A barn robot has a hinged scraper wing at each front corner. Please design the lower plate that ties the wing's hinge tube to the frame and holds the pin that stops the wing folding.

Datum is the hinge axis; x points outward, y to the tail. The hinge tube is 50 mm in diameter and upright. The frame's side plate is at x = -37, its front edge at y = -20, with a level slot for a 40 mm long, 6.35 mm thick tab centred at y = 85. The stop pin has a 9 mm spigot and stands at (93.5, 81). It hangs 20 mm below the plate, and the wing strikes it 16 mm below the plate's underside. A second plate holds the hinge tube 90 mm higher.

A wall can push the wing's tip with 300 N at 450 mm from the hinge, which is 1.3 kN on the stop pin, along a line 107 mm from the hinge. The corner is wet with manure. The same part must serve the left and right wings: 600 a year.

The loads run parallel to the plate and close to it, so a flat laser-cut piece of 6.35 mm stainless steel 304 does the job without bends. Being flat, it turns over for the other side.

The stop pin takes 300 N x 450 / 107 = 1.3 kN. The outline therefore runs from a long foot on the side plate, y -20 to 125, out to the pin in one broad web. Even with the full 1.3 kN acting along the wall at the pin's 131 mm reach, the foot sees 1,300 x 131 / (6.35 x 145² / 6) = 7.7 MPa.

The plate works harder at the pin. The wing strikes the pin 19 mm below the plate's middle, and so bends the plate out of its plane. Across the 35 mm of steel beside the pin's hole that is 1,300 x 19 / (35 x 6.35² / 6) = 105 MPa, half of the 210 MPa at which 304 yields.

One tab reaches 6 mm into the side plate and sets the position for welding. The hinge tube's hole is 50.2 mm and the pin's 9.2 mm, so both slip in and are then welded. The free corners are rounded to 30 and 14 mm.

The part in CadQuery (millimetres):

```python
"""Wing gusset."""

import math
import cadquery as cq


def sin(angle):
    return math.sin(math.radians(angle))


def cos(angle):
    return math.cos(math.radians(angle))


def step(start, angle, along, left=0):
    """The point that lies so far along a heading from start, and so far to the left of it."""
    return (start[0] + along * cos(angle) - left * sin(angle), start[1] + along * sin(angle) + left * cos(angle))


def heading(start, end):
    return math.degrees(math.atan2(end[1] - start[1], end[0] - start[0]))


ORIGIN = (0, 0)
T_PLATE = 6.35
T_HEAVY = 7.94
TAB_W = 40
TAB_H = 6
SIDE_X = 370
SIDE_OUT = SIDE_X + T_HEAVY
UPRIGHT_Y = 30
WING_HINGE = (415, 50)
WING_FOLD, WING_YIELD = 30, 12  # inward along a wall, and backward when it strikes something
KNUCKLE_D = 50
GUSSET_TAB = 85
WING_WALL, WING_TAIL, WING_PAD = SIDE_OUT - WING_HINGE[0], 165, 20  # the tail of a wing that has yielded lies on the side plate with its pad
TAIL_FACE = (WING_WALL + WING_TAIL * sin(WING_YIELD)) / cos(WING_YIELD)
TAIL_END = step((TAIL_FACE, WING_TAIL), 90 - WING_YIELD, WING_PAD)
TAIL_EDGE = [(55, 5), (TAIL_END[0] + 20, TAIL_END[1])]  # it meets the stop pin when the wing is folded
POST_D = 12.7
POST_SPIGOT = 9
WING_STOP = step(ORIGIN, -WING_FOLD, *step(TAIL_EDGE[1], heading(*TAIL_EDGE), -70, -POST_D / 2))


def rounded_plate(*corners):
    """A plate from a polygon of (u, v) or (u, v, corner radius)."""
    plate = cq.Workplane("XY").polyline([corner[:2] for corner in corners]).close().extrude(T_PLATE / 2, both=True)
    for corner in corners:
        if len(corner) == 3:
            plate = plate.edges("|Z").edges(cq.selectors.NearestToPointSelector((*corner[:2], 0))).fillet(corner[2])
    return plate


def wall_tab(along):
    return cq.Workplane("XY").box(2 * TAB_H, TAB_W, T_PLATE).translate((WING_WALL, along, 0))


def make_wing_gusset():  # holds the knuckle and the stop pin
    return (
        rounded_plate((WING_WALL, UPRIGHT_Y - WING_HINGE[1]), (25, -46, 30), (WING_STOP[0] + 26, WING_STOP[1] + 14, 14), (WING_WALL, GUSSET_TAB + TAB_W))
        .union(wall_tab(GUSSET_TAB))
        .faces(">Z")
        .workplane(origin=(0, 0, 0))
        .hole(KNUCKLE_D + 0.2)
        .pushPoints([WING_STOP])
        .hole(POST_SPIGOT + 0.2)
    )


result = make_wing_gusset()
```
